On top of a hand-turned dividing head, the operator reads free angles by eye and must be able to set them to 10 minutes of arc. Your part is the fixed scale for this.

Sizes count from the spindle's axis and the housing's front face. A degree ring, 214 mm across, turns 0.2 mm in front of that face. It has a line 0.14 mm wide at every degree, starting at the edge next to your part.

The seat in the housing is open to the front and the top. It is 44 mm wide and runs 14 mm back; its floor is 100 mm above the axis, with 3.5 mm radii at both sides. Two M3 threads enter the floor 16 mm to each side of the middle, 7 mm behind the face.

There is no load, but coolant and chips land on it. We build 600 heads a year, with one scale each.

Reading to 10 minutes from a ring with whole degrees calls for a vernier. Twelve spaces share 11 degrees, so each is 5 minutes short of a degree. At the ring's radius one such step is 107 × 5 / 3,438 = 0.156 mm. The lines are 0.14 mm wide, like the ring's, so neighbouring steps can still be told apart. The middle and end lines are 5 mm long and the others 3 mm, to show where zero is.

The top is curved to 107 mm radius, like the ring. The screws pull the scale down 0.1 mm onto the seat's floor, so its top lies 0.1 mm below the ring's. Seen 20° askew, that step shifts a line by 0.1 × tan 20° = 0.04 mm, about 1 minute, which does not spoil the reading. The scale is 20.5 mm wide and fits between the two screw counterbores, whose inner edges are 26 mm apart. Under the heads 2.4 mm of steel remains.

It is milled from C45, engraved, and chromed against coolant. The outline is 0.1 mm smaller than the seat all round, so it drops in without fitting.

The part in FreeCAD (millimetres):

```python
"""Vernier. z = 0 is the edge that faces the ring."""

from math import cos, radians, sin, sqrt
import FreeCAD as App
import Part
from FreeCAD import Vector

SLIP = 0.2
CAP_SCREW = {3: (3.4, 6, 3), 5: (5.5, 10, 5.5), 8: (9, 14, 8.5), 10: (11, 17.5, 10.5)}  # hole, counterbore, its depth
RING_D = 214
TICK_VEE, TICK_DEPTH, TICK_SHORT, TICK_LONG = 60, 0.12, 3, 5  # lines 0.14 wide, under one step of the vernier
VERNIER_W = 44
VERNIER_L = 14
VERNIER_SEAT = 100
VERNIER_ROUND = 3.5
VERNIER_SCREW_X = 16
VERNIER_WEB = 2.5
VERNIER_TICKS = [90 + k * 11 / 12 for k in range(-6, 7)]  # reads 5 minutes


def polar(radius, angle, centre=(0, 0)):
    return Vector(centre[0] + radius * cos(radians(angle)), centre[1] + radius * sin(radians(angle)), 0)


def screw_hole(size, place, direction, sunk=None):
    hole, bore, depth = CAP_SCREW[size]
    through = Part.makeCylinder(hole / 2, RING_D / 2, place, direction)
    return through.fuse(Part.makeCylinder(bore / 2, sunk or depth, place, direction))


TICK_R = RING_D / 2 - TICK_DEPTH


def tick(angle, length):
    """The vee of an engraved line, turned from +x to its angle."""
    tip = Vector(TICK_R, 0, 0)
    low, high = [polar(0.5, side * TICK_VEE / 2, (TICK_R, 0)) for side in (-1, 1)]
    vee = Part.Face(Part.makePolygon([tip, low, high, tip]))
    return vee.extrude(Vector(0, 0, -length)).rotated(Vector(0, 0, 0), Vector(0, 0, 1), angle)


def vernier_outline():
    x = VERNIER_W / 2 - SLIP / 2
    y = VERNIER_SEAT + SLIP / 2
    r = VERNIER_ROUND - SLIP / 2
    top = sqrt((RING_D / 2) ** 2 - x ** 2)
    edges = [
        Part.LineSegment(Vector(-x + r, y, 0), Vector(x - r, y, 0)),
        Part.Arc(Vector(x - r, y, 0), polar(r, -45, (x - r, y + r)), Vector(x, y + r, 0)),
        Part.LineSegment(Vector(x, y + r, 0), Vector(x, top, 0)),
        Part.Arc(Vector(x, top, 0), Vector(0, RING_D / 2, 0), Vector(-x, top, 0)),
        Part.LineSegment(Vector(-x, top, 0), Vector(-x, y + r, 0)),
        Part.Arc(Vector(-x, y + r, 0), polar(r, -135, (-x + r, y + r)), Vector(-x + r, y, 0)),
    ]
    return Part.Face(Part.Wire([edge.toShape() for edge in edges]))


vernier = vernier_outline().extrude(Vector(0, 0, -VERNIER_L))

long_ticks = VERNIER_TICKS[::6]
vernier = vernier.cut([tick(angle, TICK_LONG if angle in long_ticks else TICK_SHORT) for angle in VERNIER_TICKS])

for x in (-VERNIER_SCREW_X, VERNIER_SCREW_X):
    place = Vector(x, RING_D / 2, -VERNIER_L / 2)
    vernier = vernier.cut(screw_hole(3, place, Vector(0, -1, 0), RING_D / 2 - VERNIER_SEAT - VERNIER_WEB))

result = vernier
Part.show(result)
```
